Last wheel of a walking toy's gearbox, and one half of its overload clutch. It turns the crank shaft at 47 rpm, but must let go at about 0.1 N m. Distances are in mm from the face where it meets the clutch disc, going away from the disc.

- Driving pinion: 10 teeth, module 0.5, 20°, shift +0.3, 11 mm from the axis, from −1.6 to 3.6.
- Disc: six radial ridges, 0.6 high with 35° flanks, 0.8 wide on top, from 4.65 to 6.2 mm radius. Its round sleeve, 6.0 mm across, passes through the gear.
- Spring: 7.7 mm outside, 0.7 mm wire. It stands on a collar at 6.2 and gives 13 N at a length of 4.6.
- A housing ring, 10.2 to 12.4 mm across, stops the gear's travel at 3.7.
- The stage's ratio is 3.4. Yearly need: 100,000.

A ratio of 3.4 on 10 teeth gives 34, shifted by −0.3 to keep the 11 mm centres. At slip the teeth carry 100/8.5 = 12 N. Acetal takes that and slides well on the sleeve.

The gear is 2.8 mm wide. It must rise 0.6 mm to clear the ridges, and the ring at 3.7 mm allows 0.9 mm.

The front has six grooves with flanks of 36.8°, a little steeper than the ridges' 35°, and 0.04 mm of room at each side of the mouth and at the floor, so the gear seats fully and climbs out evenly on the edges of the grooves. The bore is 6.1 mm, free to turn and slide.

A recess 8 mm across and 1.2 mm deep in the back centres the spring. It leaves the spring exactly 6.2 − 2.8 + 1.2 = 4.6 mm.

The gate has to be on the back, where its scar could touch the housing ring. It therefore lies in a pocket 0.6 mm deep, placed between two grooves where the gear is thickest.

The model, in build123d:

```python
"""Output gear. It meets the clutch disc at Z = 0 and lies below, so the brief's distances run toward -Z."""

import math
from build123d import *

S = "smooth"  # marks a point that an outline passes without a corner
MODULE, SHIFT, BACKLASH = 0.5, 0.3, 0.05
STAGES = ((8, 32), (10, 30), (10, 32), (10, 34))  # pinion and wheel, from the motor to the crank
OUTPUT_W = 2.8
GATE_POCKET_R, GATE_POCKET_D, GATE_POCKET_DEPTH = 5.9, 2, 0.6  # in the back of the gear; the scar of the gate lies sunk in it
CLUTCH_R = 6.5
CLUTCH_SLEEVE_D = 6
CLUTCH_TEETH, CLUTCH_TOOTH, CLUTCH_FLANK = 6, 0.6, 35
SPRING_D = 7.7
SPRING_SEAT = 1.2


def tan(degrees):
    return math.tan(math.radians(degrees))


def polar(centre, r, degrees):
    return (centre[0] + r * math.cos(math.radians(degrees)), centre[1] + r * math.sin(math.radians(degrees)))


def bearing(a, b):
    return math.degrees(math.atan2(b[1] - a[1], b[0] - a[0]))


def rect(u0, u1, v0, v1):
    return [(u0, v0), (u1, v0), (u1, v1), (u0, v1)]


def inset(outline, d):
    """The outline with every side moved inward by d."""
    count = len(outline)
    turn = math.copysign(1, sum(outline[i - 1][0] * p[1] - p[0] * outline[i - 1][1] for i, p in enumerate(outline)))
    out = []
    for i, p in enumerate(outline):
        a, b = (polar((0, 0), turn, bearing(*side) + 90) for side in ((outline[i - 1], p), (p, outline[(i + 1) % count])))
        mitre = d / max(1 + a[0] * b[0] + a[1] * b[1], 0.15)
        out.append((p[0] + mitre * (a[0] + b[0]), p[1] + mitre * (a[1] + b[1]), *p[2:]))
    return out


def sides(outline, h):
    """The edges of an outline at h, which is a height or a function of v."""
    points = [Vector(p[0], p[1], h(p[1]) if callable(h) else h) for p in outline]
    corners = [i for i, p in enumerate(outline) if len(p) == 2]
    if not corners:
        return [Edge.make_spline(points, periodic=True)]
    runs = [(points * 2)[a : b + 1] for a, b in zip(corners, corners[1:] + [corners[0] + len(points)])]
    return [Edge.make_line(*run) if len(run) == 2 else Edge.make_three_point_arc(*run) if len(run) == 3 else Edge.make_spline(run) for run in runs]


def ring(outline, h):
    return Wire(sides(outline, h))


def flank(low, high):
    """The face between two edges: flat if they lie in one plane, and ruled if not."""
    a, b, c, d = low @ 0, low @ 1, high @ 1, high @ 0
    if low.geom_type == GeomType.LINE and abs((b - a).cross(d - a).normalized().dot(c - a)) < 1e-8:
        return Face(Wire.make_polygon([a, b, c, d]))
    return Face.make_surface_from_curves(low, high)


def stack(*levels):
    """A solid through (outline, h) levels."""
    edges = [sides(outline, h) for outline, h in levels]
    flanks = [flank(*pair) for low, high in zip(edges, edges[1:]) for pair in zip(low, high)]
    return Solid(Shell([Face(Wire(edges[0])), *flanks, Face(Wire(edges[-1]))]))


def prism(outline, h0, h1, draft=0):
    """True to the outline at h0, and narrower by the draft toward h1; wider, if the draft is negative."""
    if not draft:
        return Solid.extrude(Face(ring(outline, h0)), (0, 0, h1 - h0))
    return stack((outline, h0), (inset(outline, abs(h1 - h0) * tan(draft)), h1))


def cone(at, d, h0, h1, draft=0):
    """The same for a circle of diameter d."""
    plane = Plane((*at, h0), x_dir=(0.6, 0.8, 0), z_dir=(0, 0, h1 - h0))
    length = abs(h1 - h0)
    return Solid.make_cone(d / 2, d / 2 - length * tan(draft), length, plane) if draft else Solid.make_cylinder(d / 2, length, plane)


def teeth(count, shift):
    """The outline of an involute spur gear, 20 degrees, with a tooth on +u."""
    pitch = MODULE * count / 2
    base, foot, tip = pitch * math.cos(math.radians(20)), pitch - MODULE * (1.25 - shift), pitch + MODULE * (1 + shift)

    def half(r):
        involute = [math.tan(a) - a for a in (math.radians(20), math.acos(min(base / r, 1)))]
        return math.degrees((MODULE * (math.pi / 2 + 2 * shift * tan(20)) - BACKLASH) / (2 * pitch) + involute[0] - involute[1])

    start = max(base, foot)
    flank = [(foot,)] * (base > foot + 0.05) + [(start,), ((start + tip) / 2, S), (tip,)]
    return [(*polar((0, 0), r, 360 * i / count + way * half(r)), *mark) for i in range(count) for way in (-1, 1) for r, *mark in flank[::-way]]


def clutch_teeth(grow=0):
    """Radial ridges under h = 0, whose flanks lift the gear when the legs are held."""
    top = 0.4 + grow
    low, inner, outer = top + CLUTCH_TOOTH / tan(CLUTCH_FLANK), SPRING_D / 2 + 0.8 - 5 * grow, CLUTCH_R - 0.3 + 5 * grow
    ridge = stack((rect(inner, outer, -low, low), 0), (rect(inner, outer, -top, top), -CLUTCH_TOOTH - grow))
    return [Rot(0, 0, 360 * i / CLUTCH_TEETH) * ridge for i in range(CLUTCH_TEETH)]


GATE_POCKET = polar((0, 0), GATE_POCKET_R, 180 / CLUTCH_TEETH)  # between two grooves

with BuildPart() as gear:
    add(prism(teeth(STAGES[3][1], -SHIFT), 0, -OUTPUT_W))
    add([*clutch_teeth(0.04), cone((0, 0), CLUTCH_SLEEVE_D + 0.1, 0, -OUTPUT_W), cone((0, 0), SPRING_D + 0.3, -OUTPUT_W, SPRING_SEAT - OUTPUT_W)], mode=Mode.SUBTRACT)
    add(cone(GATE_POCKET, GATE_POCKET_D, -OUTPUT_W, GATE_POCKET_DEPTH - OUTPUT_W, 10), mode=Mode.SUBTRACT)

result = gear.part
```
